We need a cross member for the back of a press frame, 1,500 a year. The frame has two upright steel plates, 6.35 mm thick, with inner faces 138 mm apart. This part joins them near their rear edges and keeps them from leaning sideways.

Take heights from the bench. The space between the plates is free from 65 to 278 mm, and the part should sit near the middle of that space. Keep it within 20 mm of the rear edge, as gas springs and a conduit move in front.

The worst case is someone pushing the handle sideways with 200 N. It reaches this part as about 240 N up at one end and 240 N down at the other. The press stands indoors and is painted as a whole.

240 N across a 138 mm gap is a light load, so the part is stock 4.76 mm S235 plate, laser cut, welded in and powder coated with the frame. What matters is a long joint at each end: the plate is 106 mm high there, which resists leaning far better than a bar would.

Between the ends little metal is needed. Top and bottom edges are hollowed by 8 mm, and two windows of 38 x 60 mm leave a 28 mm post in the middle. The strips above and below the windows are at least 15 mm high. Each takes half the force and bends over half a window: 120 x 19 / 178 mm³ = 13 MPa. The windows' corners have 8 mm radii. Beside the windows 17 mm stays solid at each end for the weld.

The model, in CadQuery:

```python
"""Brace, drawn flat: X runs across the frame, Y up and Z forward.

The origin is the middle of the rear face, 188 mm above the bench and 1 mm inside the frame's rear edge.
"""

import cadquery as cq

PLATE = 4.76
FRAME_IN = 69
BRACE_H = 106


def waisted(width, height, shoulder, dip):
    """A cross plate whose free edges are hollowed between two shoulders."""
    half = width / 2 - shoulder
    return (
        cq.Workplane("XY")
        .moveTo(-width / 2, -height / 2)
        .lineTo(-half, -height / 2)
        .threePointArc((0, -height / 2 + dip), (half, -height / 2))
        .lineTo(width / 2, -height / 2)
        .lineTo(width / 2, height / 2)
        .lineTo(half, height / 2)
        .threePointArc((0, height / 2 - dip), (-half, height / 2))
        .lineTo(-width / 2, height / 2)
        .close()
    )


windows = (
    cq.Workplane("XY")
    .rarray(66, 1, 2, 1)
    .rect(38, 60)
    .extrude(PLATE)
    .edges("|Z")
    .fillet(8)
)

brace = waisted(2 * FRAME_IN, BRACE_H, 8, 8).extrude(PLATE).cut(windows)

result = brace
```
